Along each long side of an H14 air filter, no air may pass between the pleated paper pack and the aluminium frame, at up to 300 Pa. The frame bar is a channel; from its outer face and its foot, the web's inner face is 5.7 mm in, the flanges' inner faces are 1.2 and 67.8 mm up and reach 18 mm in, and a ledge 4 mm wide lies between 11.8 and 13 mm up. The pack stands on that ledge, 50 mm high, and a 2 mm face screen lies on the lower flange; both normally end 1.5 mm from the web, but may be pushed against the web opposite, which doubles the gap here. The channel is 1158.6 mm long between the end bars, which are sealed in the same way to 6 mm from their webs. Silicone is banned; 4,000 seals are needed a year.

Pleated paper has no flat edge for a gasket, so the seal has to flow into every fold. Polyurethane resin does that, sticks to paper and aluminium, and contains no silicone. The bar is laid web down and serves as its own mould, so no tool is needed.

The depth is the main choice. At 6 mm over the web, pack and screen dip 4.5 mm into the resin; if they lie against the opposite web, 3 mm is still sunk here. The resin stays well below the flanges' edges at 18 mm, so it can't spill into the air's path.

It fills the channel's full height of 66.6 mm, round the ledge, so the same pour seals the pack and holds the screen's edge. The length is 1146.6 mm, which meets the 6 mm of resin in each end bar and closes the corners.

The model, in CadQuery:

```python
"""Side potting."""

import cadquery as cq

GAP = 0.3
FILTER_L, FILTER_W, FILTER_H = 1170, 570, 69
WALL = 1.2
KEY_T = 3
RECESS = WALL + KEY_T + GAP
WEB_IN = RECESS + WALL
CHANNEL_L, CHANNEL_W, CHANNEL_H = FILTER_L - 2 * WEB_IN, FILTER_W - 2 * WEB_IN, FILTER_H - 2 * WALL
POTTING_T, PACK_PLAY, SEAT_W = 6, 1.5, 4  # pack and screen dip 4.5 into the resin, and 3 if they lie against the far web
PACK_L, PACK_W = CHANNEL_L - 2 * PACK_PLAY, CHANNEL_W - 2 * PACK_PLAY
PACK_H, PACK_Z, PLEATS, PAPER = 50, 13, 360, 0.4  # 20 m2 of paper, about 110 Pa at 0.45 m/s
SCREEN_T = 2


def make_media_pack():
    step = (PACK_L - 2 * PAPER) / (2 * PLEATS)
    folds = [(PAPER - PACK_L / 2 + i * step, i % 2) for i in range(2 * PLEATS + 1)]
    under = [at for x, up in folds for at in ([(x, PACK_H - PAPER)] if up else [(x - PAPER, 0), (x + PAPER, 0)])]
    over = [at for x, up in folds for at in ([(x - PAPER, PACK_H), (x + PAPER, PACK_H)] if up else [(x, PAPER)])]
    leaf = [(PACK_L / 2, PACK_H), (PACK_L / 2 - PAPER, PACK_H)]
    outline = under + leaf + over[::-1] + [(-x, z) for x, z in leaf[::-1]]
    return cq.Workplane("XZ").polyline(outline).close().extrude(-PACK_W)


length = CHANNEL_L - 2 * POTTING_T
middle = FILTER_W / 2

seat = (
    cq.Workplane("XY", origin=(0, middle, PACK_Z))
    .rect(FILTER_L, FILTER_W)
    .rect(CHANNEL_L - 2 * SEAT_W, CHANNEL_W - 2 * SEAT_W)
    .extrude(-WALL)
)
screen = cq.Workplane("XY", origin=(0, middle, WALL)).box(PACK_L, PACK_W, SCREEN_T, centered=(True, True, False))

result = (
    cq.Workplane("XY", origin=(0, WEB_IN, WALL))
    .box(length, POTTING_T, CHANNEL_H, centered=(True, False, False))
    .cut(seat)
    .cut(screen)
    .cut(make_media_pack().translate((0, middle - PACK_W / 2, PACK_Z)))
)
```
